- Holds the thrust bearings of a lift screw in a pallet fork, and the gearbox that turns it.
- Datum: screw axis and bearing end face.
- Bearings: three in a row, 47 outside, 15 wide each, clamped by a retainer. Thrust is up to 35 kN, away from the retainer.
- Gearbox at the other end: 60 square, 50 pilot, four M4 on a 70 circle. A 38 mm coupling inside has set screws 66 and 90 from the datum face and tolerates a small offset.
- Fixed rails, inner faces at ±60.2, take the thrust. They reach 3.4 above the axis; moving rails come down in line above them.
- Two tie bars, 8 thick with inner faces at ±32, slide past lengthwise, from 29.5 below to 17 above the axis.
- Fork floor 31 below, cover 38 above.
- Greased, dusty. 400 a year, two per truck.

The thrust must get from the bore to both rails, past the tie bars. I mill the housing from an S355 block 104 mm long. The bars run in two slots open at the bottom, 2 mm clear, and 17 mm of steel bridges each slot. Outside them stand 18 mm legs that meet the rails.

The bearing seat ends at a shoulder between 47 and 41 mm diameter, 415 mm², so 35 kN presses with 84 MPa. The seat is 44.8 mm deep for 45 mm of bearings, which makes the retainer clamp the rings and not the housing.

Two 12 mm dowels a side carry the thrust into the rails at 77 MPa in shear, and M6 screws hold the sides together. From just below the top of the fixed rails the body is 2 mm narrower per side, for the moving ones.

Two 10 mm holes in the top reach the coupling's set screws, and rubber plugs shut them against dust. The ends are bored in separate clampings, and the coupling takes up the offset.

The part in FreeCAD (millimetres):

```python
"""Thrust housing."""

import math

import FreeCAD as App
import Part
from FreeCAD import Vector

FORK_T = 5
TRAY_LOW = 11
TRAY_FLOOR = TRAY_LOW + FORK_T
ARM_T = 8
SIDE_GAP = 1.4
PIN_UP = 15
RAIL_T = 10
RAIL_H = 34.4
TIE_X = 32
TIE_WAIST = 33
DRIVEN_X = TIE_X + ARM_T + SIDE_GAP
FOLLOWER_X = DRIVEN_X + ARM_T + SIDE_GAP
RAIL_X = FOLLOWER_X + ARM_T + SIDE_GAP
FOOT_Z = TRAY_FLOOR + PIN_UP
SCREW_Z = 47
HOUSING_L = 104
HOUSING_TOP = 36
HOUSING_BORE = 41
TIE_ROOM = 2
RAIL_ROOM = 2
HOUSING_DOWEL, HOUSING_DOWEL_WS, HOUSING_SCREW_WS, HOUSING_FIX_Z = (12, 24), (14, 90), (38, 66), 33  # the dowels pass the thrust to the rails
RETAINER_PITCH = 45
SET_SCREW_WS = (66, 90)
THRUST_BEARING, THRUST_ROWS, CLAMP_GAP = (20, 47, 15), 3, 0.2  # two rows in tandem lift, the third holds back; the retainer clamps the outer rings, clear of the housing
KEY_HOLE_D = 10
MOTOR_PILOT = 50
MOTOR_PCD = 70
SCREW_DROP = SCREW_Z - TRAY_FLOOR
PITCH = {3: 0.5, 4: 0.7, 5: 0.8, 6: 1, 8: 1.25, 12: 1.75}
UP = Vector(0, 0, 1)
DOWN = Vector(0, 0, -1)
FRONT = Vector(0, -1, 0)
SIDES = (-1, 1)


def polar(radius, angle):
    return (radius * math.cos(math.radians(angle)), radius * math.sin(math.radians(angle)))


def slope(angle):
    return math.tan(math.radians(angle))


def level(spots, z):
    return [Vector(x, y, z) for x, y in spots]


def drilled(spots, way, diameter, depth):
    return [Part.makeCylinder(diameter / 2, depth, spot, way) for spot in spots]


def bored(spots, way, diameter, depth, lead=0.5):
    """A bore that something is fitted into, with a lead-in chamfer."""
    leads = [Part.makeCone(diameter / 2 + lead, diameter / 2, lead, spot, way) for spot in spots]
    return drilled(spots, way, diameter, depth) + leads


def reamed(spots, way, diameter, depth, point):
    """Blind dowel holes: the drill, with this angle at its point, goes a little further than the reamer."""
    drill = diameter / 2 - 0.1
    points = [Part.makeCone(drill, 0, drill / slope(point / 2), spot + way * (depth + 0.6), way) for spot in spots]
    return bored(spots, way, diameter, depth, 0.3) + drilled(spots, way, 2 * drill, depth + 0.6) + points


def tapped(spots, way, size, depth):
    """Blind threads: the tap drill goes three pitches further."""
    return drilled(spots, way, size, depth) + drilled(spots, way, round(size - PITCH[size], 1), depth + 3 * PITCH[size])


THRUST_SEAT = THRUST_ROWS * THRUST_BEARING[2] - CLAMP_GAP
FLANGE_SPOTS = [polar(MOTOR_PCD / 2, 45 + 90 * k) for k in range(4)]
RETAINER_SPOTS = [(s * RETAINER_PITCH / 2, e * RETAINER_PITCH / 2) for s in SIDES for e in SIDES]
HOUSING_FOOT, HOUSING_FIX, DOWEL_DEEP = 0.5 - SCREW_DROP, HOUSING_FIX_Z - SCREW_Z, HOUSING_DOWEL[1] - RAIL_T
TIE_SLOT_TOP, RELIEF_FROM = FOOT_Z + TIE_WAIST + TIE_ROOM - SCREW_Z, RAIL_H - SCREW_DROP - 1.4


def make_thrust_housing():
    """It spans the lower rails. The tie bars run through two slots, and the upper rails come down beside it. z runs along the screw from the housing's face at the bearing end, and y is up."""
    half = [(TIE_X - TIE_ROOM, HOUSING_FOOT), (TIE_X - TIE_ROOM, TIE_SLOT_TOP), (TIE_X + ARM_T + TIE_ROOM, TIE_SLOT_TOP), (TIE_X + ARM_T + TIE_ROOM, HOUSING_FOOT),
            (RAIL_X, HOUSING_FOOT), (RAIL_X, RELIEF_FROM), (RAIL_X - RAIL_ROOM, RELIEF_FROM), (RAIL_X - RAIL_ROOM, HOUSING_TOP)]
    corners = level(half + [(-x, y) for x, y in half[::-1]], 0)
    housing = Part.Face(Part.makePolygon(corners + corners[:1])).extrude(UP * HOUSING_L)

    holes = drilled([Vector(0, 0, 0)], UP, HOUSING_BORE, HOUSING_L)
    holes += bored([Vector(0, 0, 0)], UP, THRUST_BEARING[1], THRUST_SEAT)
    holes += bored([Vector(0, 0, HOUSING_L)], DOWN, MOTOR_PILOT, 4)
    holes += tapped(level(RETAINER_SPOTS, 0), UP, 6, 13)
    holes += tapped(level(FLANGE_SPOTS, HOUSING_L), DOWN, 4, 8)
    for s in SIDES:
        inward = Vector(-s, 0, 0)
        holes += reamed([Vector(s * RAIL_X, HOUSING_FIX, w) for w in HOUSING_DOWEL_WS], inward, HOUSING_DOWEL[0], DOWEL_DEEP, 140)
        holes += tapped([Vector(s * RAIL_X, HOUSING_FIX, w) for w in HOUSING_SCREW_WS], inward, 6, 12)
    holes += drilled([Vector(0, HOUSING_TOP, w) for w in SET_SCREW_WS], FRONT, KEY_HOLE_D, HOUSING_TOP)

    for hole in holes:
        housing = housing.cut(hole)
    return housing.removeSplitter()


result = make_thrust_housing()
Part.show(result)
```
